- Ends the travel of a sprung wheel carrier softly, one ring at the top and one at the bottom of each guide shaft.
- Shaft: 16 mm, fixed, upright.
- The carrier's sleeve slides on it. Its end is 34 mm across, with a 28 mm ball bush flush inside.
- In the middle position, 15 mm lie between the sleeve's end and the fixed bracket. Contact must come after 10 mm.
- At the top the ring works inside a coil spring of 36 mm inside diameter.
- Load: up to 180 N each when two wheels carry the whole rover.
- Road spray, -10 to 40 °C.
- 480 a year.

A gap of 15 mm and free travel of 10 leave 5 mm for the ring, so it is cut from 5 mm natural rubber sheet. A laser does that without a tool.

The bore is 17 mm, which keeps the rubber half a millimetre off the shaft. Outside it measures 32 mm. That stays within the sleeve's 34 mm end and leaves 2 mm to the spring, so the rubber has room to bulge under load.

Pressed on sleeve and bush together, 180 N gives less than 0.4 MPa, which is gentle for rubber. The ring is flat and plain, so it can be glued to the bracket or to the sleeve, and one piece serves both ends of the travel.

The model, in build123d:

```python
"""Bump ring. Ends the wheel's travel, one above and one below."""

from functools import cache
from build123d import *

GUIDE_D = 16
BUMP_D, BUMP_T = 32, 5
BASE = (Align.CENTER, Align.CENTER, Align.MIN)
TOP = (Align.CENTER, Align.CENTER, Align.MAX)


def drill(places, d, depth):
    with Locations(*places):
        Cylinder(d / 2, depth, align=TOP, mode=Mode.SUBTRACT)


@cache
def make_ring(bore, outside, height):
    with BuildPart() as washer:
        Cylinder(outside / 2, height, align=BASE)
        drill([(0, 0, height)], bore, height)
    return washer.part


result = make_ring(GUIDE_D + 1, BUMP_D, BUMP_T)
```
